A suction sampler draws sea animals into a clear tank. Its pump sits under the tank's floor. This part takes the water from the tank to the pump and decides how much stays behind when the vehicle is lifted out.

- Datum: the tank's floor. The tank's bore is 130 mm, with 140 mm of free height.
- The floor has a central socket, 43.88 mm across and 19 mm deep, which opens below into a 40 mm pump inlet. The part must stay in it without screws.
- At least 0.75 litre must stay round the catch on deck.
- Nothing larger than 6 mm may reach the pump.
- Animals are soft: no sharp edges at the top, and the suction should be spread out.
- The pump works at about 0.1 bar. Seawater, rinsed after use.
- Five a year.

Water stays up to the lowest opening, so the inlet belongs near the top of a closed pipe. I turn the pipe from acetal, which doesn't corrode and can be pressed in: its 44 mm outside is 0.12 mm over the socket.

It is 116 mm long and stands 97 mm above the floor. The lowest holes begin 72.5 mm up. Round a 44 mm pipe in a 130 mm bore that keeps 0.85 litre.

The sieve has three rows of sixteen 5 mm holes, 7 mm apart. Anything over 5 mm stays in the tank. The 48 holes add up to 940 mm², close to the 1,130 mm² of the 38 mm bore, and they face all ways, so no single spot pulls hard on an animal.

The top is closed, 3 mm thick, with a 3 mm radius on its edge. Left square, the 48 holes would have sharp outer rims just where the suction holds an animal, and the top would miss the brief there. So each hole is countersunk at 45° to 6 mm across. That makes a chamfer of 0.5 mm above and below the hole, and of 0.3 mm at its sides, where the pipe curves away; it leaves 1 mm of the 2 mm between the rows. Behind the chamfer the holes are still 5 mm, so the sieve and the water's level stay the same. The foot has a small chamfer to start it in the socket.

CAD program (CadQuery, mm):

```python
"""Standpipe. The pump draws through the sieve at its top, so the chamber keeps its water when it leaves the sea.
z = 0 is the pipe's foot, 19 mm below the tank's floor."""

from math import cos, radians, sin
import cadquery as cq

LEAD_IN = 0.5
STANDPIPE_D = 44
STANDPIPE_L = 116
STANDPIPE_ROWS = (94, 101, 108)
SIEVE_MOUTH_D = 6  # the 5 mm holes are countersunk to this, so that no sharp rim meets an animal


def polar(r, angle):
    return r * cos(radians(angle)), r * sin(radians(angle))


bore = STANDPIPE_D - 6
piece = (
    cq.Workplane("XZ")
    .moveTo(bore / 2, 0)
    .lineTo(STANDPIPE_D / 2 - LEAD_IN, 0)
    .lineTo(STANDPIPE_D / 2, LEAD_IN)
    .lineTo(STANDPIPE_D / 2, STANDPIPE_L - 3)
    .tangentArcPoint((STANDPIPE_D / 2 - 3, STANDPIPE_L), relative=False)
    .lineTo(0, STANDPIPE_L)
    .lineTo(0, STANDPIPE_L - 3)
    .lineTo(bore / 2, STANDPIPE_L - 3)
    .close()
    .revolve(360, (0, 0, 0), (0, 1, 0))
)

proud = 0.2  # the countersinks start this far outside the pipe
for k in range(16):
    angle = 360 * k / 16
    side = cq.Plane(
        origin=(*polar(STANDPIPE_D / 2 + proud, angle), 0),
        xDir=(0, 0, 1),
        normal=(*polar(1, angle), 0),
    )
    piece = (
        piece.copyWorkplane(cq.Workplane(side))
        .pushPoints([(z, 0) for z in STANDPIPE_ROWS])
        .cskHole(5, SIEVE_MOUTH_D + 2 * proud, 90, depth=STANDPIPE_D / 2)
    )

result = piece
```
